On top of an indexer's cast-iron body, a small scale plate marks zero against the turning spindle flange. This part carries the plate and covers a grease nipple.

- Datum: the back wall, floor and centre line of a pocket in the body. The pocket is 50.2 mm wide and 9 to 9.5 mm deep, with 7 mm radii at its back corners. It is open at the front, where its floor ends 29 mm from the back wall. The floor may be tapped.
- The nipple sits below the floor in a well 12 mm in diameter, on the centre line, 7 mm from the back wall. It is greased only at overhaul.
- The flange's rim, 172 mm in diameter, passes 1 mm below floor level. Its back face is 31 mm from the back wall.
- The scale plate must stand upright 32 mm from the back wall. Its two M3 screws are 36 mm apart, 4 mm above the floor.
- Flood coolant and chips; no working load.
- 300 a year.

The nipple must stay reachable, so its cover is a loose block held by screws, and the same block brings the scale plate forward over the flange.

It is milled from S235 plate, 50 mm wide, 32 mm long and 9 mm high. That fills the pocket with 0.1 mm to spare at the sides and brings the top about level with the body, so there is no step for chips to pile against. The back corners have the pocket's 7 mm radius.

The front end overhangs the pocket floor by 3 mm and reaches 1 mm over the flange. Its underside is flat and stays at floor level, which keeps the 1 mm gap to the turning rim.

Two M4 screws, 38 mm apart, stand either side of the nipple's well. Their counterbores are 4.5 mm deep, so the heads lie below the top and 4.5 mm of steel remains under them. The front face has two M3 holes with 7 mm of thread for the scale plate.

The part in build123d (millimetres):

```python
"""Index block.

x = 0 is the pocket's centre line and z = 0 its floor. The front faces -y; the pocket's back wall is at y = -84.9, and the block's back at y = -85.
"""

from build123d import *

PITCH = {3: 0.5, 4: 0.7, 5: 0.8, 6: 1, 8: 1.25, 10: 1.5}
CORE = {3: 2.5, 4: 3.3, 5: 4.2, 6: 5, 8: 6.8, 10: 8.5}
CLEAR = {3: 3.4, 4: 4.5, 5: 5.5, 6: 6.6, 8: 9}
COUNTERBORE = {4: (8, 4.5), 5: (9.5, 5.5), 8: (14.5, 9)}
THREAD_DEPTH = {3: 7, 4: 10, 5: 11, 6: 12, 8: 19, 10: 21}
BLOCK_WIDTH = 50
BLOCK_BACK = 85
BLOCK_FRONT = 117
BLOCK_HEIGHT = 9
BLOCK_CORNER = 7
BLOCK_SCREWS = [(-19, -96), (19, -96)]
INDEX_SCREWS = [(-18, 4), (18, 4)]
FRONT = Location(Plane.XZ)
DOWN = (Align.CENTER, Align.CENTER, Align.MAX)


def on(frame, points, level=0, facing=Rot()):
    return [frame * Pos(u, v, level) * facing for u, v in points]


def block_corners(play, front):
    half = BLOCK_WIDTH / 2 + play
    return [(-half, -front), (half, -front), (half, play - BLOCK_BACK, BLOCK_CORNER), (-half, play - BLOCK_BACK, BLOCK_CORNER)]


BLOCK = block_corners(0, BLOCK_FRONT)


def outline(points):
    with BuildSketch() as sketch:
        with BuildLine():
            Polyline([p[:2] for p in points], close=True)
        make_face()
        for u, v, radius in (p for p in points if len(p) == 3):
            fillet(sketch.vertices().sort_by_distance((u, v, 0))[0], radius)
    return sketch.sketch


def top(points, level):
    return Locations(on(Pos(), points, level))


def drill(d, depth):
    Cylinder(d / 2, depth, align=DOWN, mode=Mode.SUBTRACT)


def drill_depth(size, depth=None):
    return (depth or THREAD_DEPTH[size]) + 2.5 * PITCH[size]


def tap(size, depth=None):
    drill(size, depth or THREAD_DEPTH[size])
    drill(CORE[size], drill_depth(size, depth))


def counterbore(size, depth):
    drill(CLEAR[size], depth)
    drill(*COUNTERBORE[size])


with BuildPart() as block:
    extrude(outline(BLOCK), BLOCK_HEIGHT)
    with top(BLOCK_SCREWS, BLOCK_HEIGHT):
        counterbore(4, BLOCK_HEIGHT)
    with Locations(on(FRONT, INDEX_SCREWS, BLOCK_FRONT)):
        tap(3)

result = block.part
```
